It is the turning drum of a driven wheel: tyre outside, motor and gears inside. Positions run from the tyre's middle, inboard positive.

- The tyre seats on 152 mm.
- An inboard cover centres in a 136 bore and bolts to a face at 35, with six M4 on a 144 circle.
- An outboard cover centres in the same size at -31. Six M4 there hold it with a rim flange, and three M3 midway between hold it alone. Both covers have O-rings.
- The motor, 128 across, lies from -9 inboard and must stay dry. Gears in grease lie outboard of -17, round a shaft with a 30 x 40 x 4 seal at -16 to -12.
- The ring gear, 136 outside, lies at -25 to -17. It drives the drum through three 3 mm pins on a 129 circle, 50 N m at peak.
- Outdoors, mud.
- 200 a year.

Between a 136 bore and the 152 tyre seat there are 8 mm of wall. That takes the M4 threads on the 144 circle with 2 mm on either side, so the drum needs no flanges. I turn and bore it from both ends in 6061-T6.

A wall across the inside parts grease from motor. It is 4 mm thick, as wide as the seal that sits in it, and 5 mm near the rim, where a step gives the ring gear its face. The pins sit there: 50 / 0.0645 / 3 = 258 N each, or 17 MPa on 3 x 5 mm.

Between the bead seats the outside drops to 142, which takes out weight and leaves 3 mm of wall. This dip starts beyond the threads at both ends. The outboard M4 threads are deeper, 11.5 against 7.5 mm, because the longer screws there reach 10 mm in.

CAD program (CadQuery, mm):

```python
"""Hub shell."""

import math
import cadquery as cq

PITCH = {3: 0.5, 4: 0.7, 5: 0.8, 6: 1, 8: 1.25, 10: 1.5}
CORE = {3: 2.5, 4: 3.3, 5: 4.2, 6: 5, 8: 6.8}  # tap drills
PIN_FIT = 0.02
BEAD_D = 152
BEAD_V = 35
SHELL_BORE = 136
SHELL_PCD = 144
SHELL_SCREWS = 6
SHELL_END = -31
GREASE_SEAL = (30, 40, 4)
PARTITION = (-16, -12)  # the shell's wall between the greased gears and the dry motor and brake
HUB_MODULE = 1
ANNULUS_TEETH = 120
PLANET_V = (-25, -17)
ANNULUS_PCD = 129
ANNULUS_PIN = (3, 12)
ANNULUS_PIN_HOLE = ANNULUS_PIN[0] - PIN_FIT
ANNULUS_STEP = HUB_MODULE * ANNULUS_TEETH / 2 + 2.5  # the ring gear floats on its pins between two shoulders outside this radius
RIM_WELL = [(BEAD_D / 2, -18), (BEAD_D / 2 - 5, -6), (BEAD_D / 2 - 5, 10), (BEAD_D / 2, 22)]
SHELL_OUTLINE = [
    (SHELL_BORE / 2, SHELL_END, 0.8), (BEAD_D / 2, SHELL_END, 0.5), *RIM_WELL, (BEAD_D / 2, BEAD_V, 0.8), (SHELL_BORE / 2, BEAD_V, 0.8), (SHELL_BORE / 2, PARTITION[1]),
    (GREASE_SEAL[1] / 2, PARTITION[1], 0.5), (GREASE_SEAL[1] / 2, PARTITION[0]), (ANNULUS_STEP, PARTITION[0]), (ANNULUS_STEP, PLANET_V[1]), (SHELL_BORE / 2, PLANET_V[1])]


def circle_of(diameter, count, start=0, centre=(0, 0)):
    angles = [math.radians(start + 360 * k / count) for k in range(count)]
    return [(centre[0] + diameter / 2 * math.cos(a), centre[1] + diameter / 2 * math.sin(a)) for a in angles]


def chamfered(outline):
    """The outline's points, with two in place of each corner that has a chamfer."""
    points = []
    for k, (r, z, *size) in enumerate(outline):
        neighbours = (outline[k - 1], outline[(k + 1) % len(outline)]) if size else ()
        points += [(r + (n[0] - r) * (f := size[0] / math.dist((r, z), n[:2])), z + (n[1] - z) * f) for n in neighbours] or [(r, z)]
    return points


def turned(outline):
    return cq.Workplane("XZ").polyline(chamfered(outline)).close().revolve(360, (0, 0, 0), (0, 1, 0))


def tapped(size, depth):
    """Cutter for a blind tapped hole down from z = 0; the drill runs three pitches on."""
    drilled = depth + 3 * PITCH[size]
    return turned([(0, 0), (size / 2, 0), (size / 2, -depth), (CORE[size] / 2, -depth), (CORE[size] / 2, -drilled), (0, -drilled)])


SHELL_HOLES, GEAR_COVER_HOLES = circle_of(SHELL_PCD, SHELL_SCREWS), circle_of(SHELL_PCD, 3, 180 / SHELL_SCREWS)
SHELL_THREAD, RIM_THREAD = 7.5, 11.5
ANNULUS_PINS = circle_of(ANNULUS_PCD, 3, 90)

part = turned(SHELL_OUTLINE)
for x, y in SHELL_HOLES:
    part = part.cut(tapped(4, SHELL_THREAD).translate((x, y, BEAD_V)))
for holes, size, depth in ((SHELL_HOLES, 4, RIM_THREAD), (GEAR_COVER_HOLES, 3, SHELL_THREAD)):
    cutter = tapped(size, depth).rotate((0, 0, 0), (1, 0, 0), 180)
    for x, y in holes:
        part = part.cut(cutter.translate((x, y, SHELL_END)))
part = part.cut(cq.Workplane("XY").pushPoints(ANNULUS_PINS).circle(ANNULUS_PIN_HOLE / 2).extrude(SHELL_END))

result = part
```
